This part is the core of a hand-tightened drill chuck. It joins the machine's arbor to the screw that drives the jaws. Distances run back from its front face.

- Screw: Tr14x2 left hand. Its 25.9 mm head rests on the front face when open, its stem then reaches 34 mm, and it travels 22.1 mm forward.
- Arbor: B16, 15.733 mm at the part's rear end, 61 mm back, and 24 mm long.
- Thrust: 18 balls of 5.5 mm on a 32.4 mm circle, centres at 15.8 mm. This part presses them rearward with up to 25 kN.
- Outer sleeve: 38 mm bore around the balls, then a 26.8 mm bore from 18.5 to 43.9 mm that turns on this part.
- Jaw guide: 26 mm bore, ending at 8.8 mm. A 13 kN blow can drive its end back onto this part.
- Hand collar: 24 mm bore, from 44.5 to 59 mm, held against 10 N m by a screw at 51.75 mm.
- Drilling torque 25 N m; 8,000 a year.

Balls, a turning sleeve and a self-holding taper all want hard ground surfaces, while the thread wants toughness. So I turn the part from 16MnCr5 and case-harden it, with the thread masked.

A 4 mm flange takes the balls on its rear side and the guide's blow on its front. The ball track has a 2.85 mm radius, slightly more than the ball's 2.75 mm, and runs into the 26.78 mm journal.

The thread is about 20 mm long. With the screw fully forward, 12 mm of stem is still inside. Behind the thread a 15 mm chamber lets the threading tool and the socket's grinding wheel run out.

The seat for the collar is 23.95 mm across. A flat 11 mm from the axis gives the collar's screw a face to bear on, so the hold doesn't rest on friction alone.

The model, in build123d:

```python
"""Body. It lies on Z, which runs rearward; its front face is at Z = 42.5, not at 0."""

from math import radians, tan
from build123d import *

EDGE, LEAD_IN = 0.3, 0.6  # broken edges; chamfers that lead a fit or a thread in
PLAY, FINE = 0.05, 0.02  # running and slip fits, and the ground ones that centre the drill, off the shaft
RAMP = 0.5
SHELL_BORE, JOURNAL_D = 38, 26.8
COLLAR_Z = 87
COLLAR_END = 101.5
SEAT_D = 24
SET_Z = (COLLAR_Z + COLLAR_END) / 2
BODY_Z, FLANGE_Z, RACE_Z, FLANGE_ROOT = 42.5, 51.5, 55.5, 0.6
BODY_END = COLLAR_END + 2
FLANGE_D, SHAFT_D = SHELL_BORE - 0.6, JOURNAL_D - FINE
FLAT_R, FLAT_W = SEAT_D / 2 - 1, 7  # under the set screw
CHAMBER_D, CHAMBER_Z, CHAMBER_END = 15, 65.5, 77  # run-out of thread and socket
RACE_R = 2.85
SCREW_D, LEAD, FLANK, CREST_GAP, BACKLASH = 14, 2, 15, 0.25, 0.1
PITCH_D = SCREW_D - LEAD / 2
NUT_BORE, NUT_D = SCREW_D - LEAD, SCREW_D + 2 * CREST_GAP
STEM_EDGE = 1.4
HEAD_BORE = 26
HEAD_D = HEAD_BORE - 2 * PLAY
TAPER = 0.04995
B16_D = 15.733


def b16_r(z, grip=0):
    return (B16_D + grip + (z - BODY_END) * TAPER) / 2


def gap_width(d, inside=False):
    """Width of the trapezoidal thread's gap at diameter d, on the screw or inside the body."""
    return (LEAD + BACKLASH) / 2 + (PITCH_D - d if inside else d - PITCH_D) * tan(radians(FLANK))


def thread_gap(root_d, mouth_d, z):
    """One left-hand turn of that gap, starting at z."""
    root, mouth = (gap_width(d, root_d > mouth_d) / 2 for d in (root_d, mouth_d))
    with BuildPart() as gap:
        with BuildLine() as turn:
            Helix(LEAD, LEAD, PITCH_D / 2, center=(0, 0, z), lefthand=True)
        with BuildSketch(Plane.XZ):
            Polygon((root_d / 2, z - root), (mouth_d / 2, z - mouth), (mouth_d / 2, z + mouth), (root_d / 2, z + root), align=None)
        sweep(path=turn.line, is_frenet=True)
    return gap.part


def corners(sketch, *points):
    """The sketch's vertices at the given (radius, z)."""
    return [sketch.vertices().sort_by_distance(point)[0] for point in points]


journal, seat = SHAFT_D / 2, (SEAT_D - PLAY) / 2
with BuildPart() as body:
    with BuildSketch(Plane.XZ) as half:
        Polygon((NUT_BORE / 2, BODY_Z), (HEAD_D / 2, BODY_Z), (HEAD_D / 2, FLANGE_Z), (FLANGE_D / 2, FLANGE_Z), (FLANGE_D / 2, RACE_Z),
                (journal, RACE_Z), (journal, COLLAR_Z), (seat, COLLAR_Z), (seat, BODY_END), (b16_r(BODY_END), BODY_END),
                (b16_r(CHAMBER_END), CHAMBER_END), (CHAMBER_D / 2, CHAMBER_END - RAMP), (CHAMBER_D / 2, CHAMBER_Z),
                (NUT_BORE / 2, CHAMBER_Z - (CHAMBER_D - NUT_BORE) / 2), align=None)
        fillet(corners(half, (journal, RACE_Z)), RACE_R)
        fillet(corners(half, (HEAD_D / 2, FLANGE_Z)), FLANGE_ROOT)
        chamfer(corners(half, (NUT_BORE / 2, BODY_Z)), STEM_EDGE)
        chamfer(corners(half, (HEAD_D / 2, BODY_Z), (journal, COLLAR_Z), (seat, BODY_END), (b16_r(BODY_END), BODY_END)), LEAD_IN)
        chamfer(corners(half, (FLANGE_D / 2, FLANGE_Z), (FLANGE_D / 2, RACE_Z)), EDGE)
    revolve(axis=Axis.Z)
    with Locations((0, -FLAT_R, SET_Z)):
        Box(SEAT_D, SEAT_D, FLAT_W, align=(Align.CENTER, Align.MAX, Align.CENTER), mode=Mode.SUBTRACT)
    gap = thread_gap(NUT_D, NUT_BORE - CREST_GAP, BODY_Z - LEAD / 2)
    for turn in range(int((CHAMBER_Z - BODY_Z) / LEAD) + 2):
        add(Pos(Z=turn * LEAD) * gap, mode=Mode.SUBTRACT)

result = body.part
```
